Please design the guard that keeps fingers out of a vacuum valve's drive. The drive hangs under the valve body in a housing that is open at front and back, and each opening gets one guard, so 120 a year.

Heights run down from the body's underside, widths from the valve's middle. The housing's faces are flat and lie in one plane. Its top plate is 552 wide and reaches 22 down. Below that the outline is 495 wide down to 128, narrows evenly to 479 at 136, and ends at 259. M4 threads wait at ±83 and 10 down, ±238 and 18 down, ±238 and 118 down, ±83 and 255 down, and ±214.5 and 255 down.

The body overhangs the housing by 12.5 mm on each side. Guard and screw heads must stay within that, as a chamber may stand flush with the body. The only load is a hand or a knock. Crews take the guard off for greasing, and the body above is baked at 120 °C.

The housing already gives a flat frame with ten threads, so the guard can be a flat sheet with no bends. It is laser cut from 2 mm 5052. Ten screws round the edge support it against a hand, and sheet plus a 2.2 mm button head stands out 4.2 mm of the 12.5 allowed.

The outline follows the housing below its top plate, 495 mm wide at the top and 479 at the foot. The top plate's ends stick out past the panel, but there is no opening there to cover. It stops 0.5 mm short of the body's underside, so the panel goes on and off without catching there.

The holes are 4.5 mm for M4. Outline and holes are symmetrical about the middle, so one part fits front and back. Either face may then end up outside, and crews handle the panel at each greasing, so the outer edges are chamfered 0.25 mm on both sides.

The model, in CadQuery:

```python
"""Panel. Flat; y runs up from the body's underside, so heights below it are negative."""

import cadquery as cq

SIDES = (-1, 1)
CLEARANCE = {3: 3.4, 4: 4.5, 5: 5.5, 6: 6.6, 8: 9, 10: 11}
EDGE = 0.25  # deburring chamfer on cut edges that a hand meets
PANEL_T = 2
PANEL_GAP = 0.5
UPPER_X, LOWER_X, STEP_Z, STEP_H = 247.5, 239.5, -128, 8
BOTTOM_Z, BOTTOM_T = -259, 8
PANEL_INNER_X = 83
PANEL_OUTER_X = 238
PANEL_FOOT_X = 214.5
PANEL_TOP_SCREWS = [(s * x, z) for s in SIDES for x, z in ((PANEL_INNER_X, -10), (PANEL_OUTER_X, -18))]
PANEL_SIDE_Z = -118
PANEL_FOOT_SCREWS = [(s * x, BOTTOM_Z + BOTTOM_T / 2) for s in SIDES for x in (PANEL_INNER_X, PANEL_FOOT_X)]
PANEL_SCREWS = PANEL_TOP_SCREWS + [(s * PANEL_OUTER_X, PANEL_SIDE_Z) for s in SIDES] + PANEL_FOOT_SCREWS


def symmetric(half):
    """An outline from the corners of its right half."""
    return cq.Workplane("XY").polyline(half + [(-x, y) for x, y in reversed(half)]).close()


def panel_outline():
    half = [(LOWER_X, BOTTOM_Z), (LOWER_X, STEP_Z - STEP_H), (UPPER_X, STEP_Z), (UPPER_X, -PANEL_GAP)]
    return symmetric(half)


result = (
    panel_outline()
    .extrude(PANEL_T)
    .faces("|Z")
    .edges()
    .chamfer(EDGE)
    .faces(">Z")
    .workplane(origin=(0, 0, 0))
    .pushPoints(PANEL_SCREWS)
    .hole(CLEARANCE[4])
)
```
